Design the cover that closes the underside of a survey drone's hull below its camera and electronics. The camera looks down through it and warm air leaves by it.

Datum: centre plane, y forward, z up from the ground, mm.
- Opening: y = −147.8 to −7.8 on the keel, up each flank to z ≈ 28, with a gap of 0.5 round the cover. Keel height is 11 at y = −107 and 3 at y = −45. Outside flush.
- Ledge round the opening, 1.5 below the outer surface.
- M2 inserts, square to the skin, their tops 2.2 under these points of the outer surface: (±32.3, −115, 19.9) and (±43.7, −48, 17.8).
- Lens, 50 across, on x = 0, y = −48; its end is at z = 10.5 and moves slightly on rubber mounts.
- A clear acrylic disc, 32 × 2, is bonded in under the lens; free view at least 24 across.
- Air outlet of 150 mm² or more, behind y = −110.
- Load: air pressure in flight. The 3.6 kg drone stands on its keel at y = 10, z = 0, so on soft grass the cover also takes up to its whole weight, 35 N. Damp grass below. Yearly need: 60.

The outside must follow a doubly curved hull, and 60 a year carry no tooling, so this is printed PA12, 1.2 mm thick and built on end.

The acrylic disc needs a flat seat on a curved skin. I raise a collar 36 mm across inside the cover, with a 32.6 mm recess whose floor lies at z = 6.3. The 27 mm hole below leaves 2.5 mm of overlap all round for the adhesive. The disc's top is then at z = 8.3, and the lens has 2.2 mm to move before it touches.

Three slots, each 18 × 4 mm, lie side by side at y = −128. Together they open about 205 mm². They run fore and aft.

At each screw the skin thickens to a 6 mm pad, 2.2 mm deep, that rests on the insert. The clamp force goes straight through the pad and doesn't bend the skin. A 0.3 mm spot face seats the head.

The cover's front edge is only 0.5 mm above the ground, so on soft grass the drone rests on the cover too. I haven't worked out how far that pushes the window toward the lens. Before the first landing on grass, turn the hull upside down and lay a 7 kg sandbag on the cover, twice the drone's weight to allow for touchdown. The bag hides the window, so before fitting the cover, stick a 3 mm pellet of modelling clay on the collar's rim, under the lens, and measure afterwards how thin it was pressed. The window may give 1 mm at most, which leaves the lens 1.2 mm.

CAD program (CadQuery, mm):

```python
"""Belly cover."""

import math
import cadquery as cq

HULL = dict(full=(2.0, 2.8), rows=[  # y, half width, keel, crown, height of the widest line
    (-532, 5.5, 45, 59, 52), (-515, 9, 41, 66, 53), (-480, 13.5, 37, 73, 54), (-430, 15.5, 34, 78, 55), (-340, 17, 35, 80, 56),
    (-290, 19, 35, 83, 56), (-250, 22, 33, 86, 56), (-206, 27, 28, 92, 56), (-155, 36, 20, 101, 55), (-107, 45, 11, 110, 54),
    (-45, 52, 3, 121, 53), (10, 54, 0, 127, 52), (70, 53, 2, 124, 52), (120, 50, 6, 111, 50), (177, 41, 13, 88, 47),
    (225, 29, 23, 69, 45), (258, 16, 32, 57, 44), (274, 5, 39, 49, 44)])  # tip of the nose
WALL = 1.2
BELLY_COVER = [(-165, -20), (-143, 28), (-80, 28), (-16, 26), (-2, -20)]
SPOT = 0.3  # spot face under a cover's screw
SCREWED = dict(head=4.6, hole=2.4, pad=6, deep=2.2)  # a cover's fixing: three diameters, and the depth of the pad
OUTLET = (9, -128)
CAMERA_Y = -48
WINDOW_D, WINDOW_T, WINDOW_Z = 32, 2, 6.3


def post(place, d, z0, z1):
    return cq.Workplane(place).workplane(offset=z0).circle(d / 2).extrude(z1 - z0)


def steps(start, end, count):
    return [start + (end - start) * k / (count - 1) for k in range(count)]


def blend(rows, s):
    """The row at s, on curves that pass through the given rows and never overshoot them."""
    k = min(max(sum(row[0] <= s for row in rows) - 1, 0), len(rows) - 2)
    rates = [[(b - a) / (q[0] - p[0]) for a, b in zip(p, q)] for p, q in zip(rows, rows[1:])]
    slopes = [[2 * p * q / (p + q) if p * q > 0 else 0 for p, q in zip(rates[max(i - 1, 0)], rates[min(i, len(rates) - 1)])] for i in (k, k + 1)]
    h = rows[k + 1][0] - rows[k][0]
    t = (s - rows[k][0]) / h
    return [(1 + 2 * t) * (1 - t) ** 2 * a + t * (1 - t) ** 2 * h * p + t * t * (3 - 2 * t) * b + t * t * (t - 1) * h * q
            for a, b, p, q in zip(rows[k], rows[k + 1], *slopes)][1:]


def pod_point(body, y, turn, inset=0.0):
    """A point on a hull, nacelle or fairing, `turn` degrees up from its widest line and `inset` under its skin."""
    half, keel, crown, mid = blend(body["rows"], y)
    slant = [math.hypot(1, (b - a) / 6) for a, b in zip(blend(body["rows"], y - 3), blend(body["rows"], y + 3))]
    across, up = math.cos(math.radians(turn)), math.sin(math.radians(turn))
    high, power = (crown - mid - inset * slant[2], body["full"][0]) if up > 0 else (mid - keel - inset * slant[1], body["full"][1])
    reach = (abs(across) ** power + abs(up) ** power) ** (-1 / power)
    return cq.Vector((half - inset * slant[0]) * reach * across, y, mid + high * reach * up)


def pod_section(body, y, inset=0.0):
    points = [pod_point(body, y, turn, inset) for turn in range(-162, 198, 18)]
    return cq.Wire.assembleEdges([cq.Edge.makeSpline(points, periodic=True, parameters=list(range(len(points) + 1)))])


def pod(body, y0, y1, inset=0.0, pitch=14):
    sections = [pod_section(body, y, inset) for y in steps(y0, y1, math.ceil((y1 - y0) / pitch) + 1)]
    return cq.Workplane(obj=cq.Solid.makeLoft(sections))


def pod_seat(body, y, turn):
    """A screw's place on the skin: z points out."""
    along = pod_point(body, y + 1, turn) - pod_point(body, y - 1, turn)
    around = pod_point(body, y, turn + 1) - pod_point(body, y, turn - 1)
    return cq.Plane(pod_point(body, y, turn), along, along.cross(around))


BELLY_SEATS = [pod_seat(HULL, -115, -48), pod_seat(HULL, CAMERA_Y, -40)]  # on the right, mirrored to the left


def side_outline(points, half=70):
    """A cover's outline as seen from the side, run across the body."""
    return (
        cq.Workplane("YZ")
        .moveTo(*points[0])
        .lineTo(*points[1])
        .threePointArc(points[2], points[3])
        .lineTo(*points[4])
        .close()
        .extrude(half, both=True)
        .edges("|X")
        .fillet(8)
    )


def span_of(body, points):
    return min(p[0] for p in points) - 5, min(max(p[0] for p in points) + 5, body["rows"][-1][0])


def door(body, points, seats, inside, fixing=SCREWED):
    """A flush cover, cut from the skin, with a pad under each screw."""
    y0, y1 = span_of(body, points)
    room = pod(body, y0, y1, WALL)
    for seat in seats:
        room = room.cut(post(seat, fixing["pad"], -fixing["deep"], 1).mirror("YZ", union=True))
    room = room.cut(inside)

    part = pod(body, y0, y1).intersect(side_outline(points)).cut(room)
    for seat in seats:
        part = part.cut(post(seat, fixing["head"], -SPOT, 2).mirror("YZ", union=True))
        part = part.cut(post(seat, fixing["hole"], -fixing["deep"] - 1, 0).mirror("YZ", union=True))
    return part


camera = cq.Plane((0, CAMERA_Y, 0), (1, 0, 0), (0, 0, 1))
collar = post(camera, WINDOW_D + 4, -1, WINDOW_Z + WINDOW_T)
outlets = (
    cq.Workplane("XY")
    .pushPoints([(k * OUTLET[0], OUTLET[1]) for k in (-1, 0, 1)])
    .slot2D(18, 4, 90)
    .extrude(26)
)
cover = (
    door(HULL, BELLY_COVER, BELLY_SEATS, collar)
    # the camera's window
    .cut(post(camera, WINDOW_D - 5, -1, WINDOW_Z))
    .cut(post(camera, WINDOW_D + 0.6, WINDOW_Z, WINDOW_Z + WINDOW_T + 1))
    .cut(outlets)
)

result = cover
```
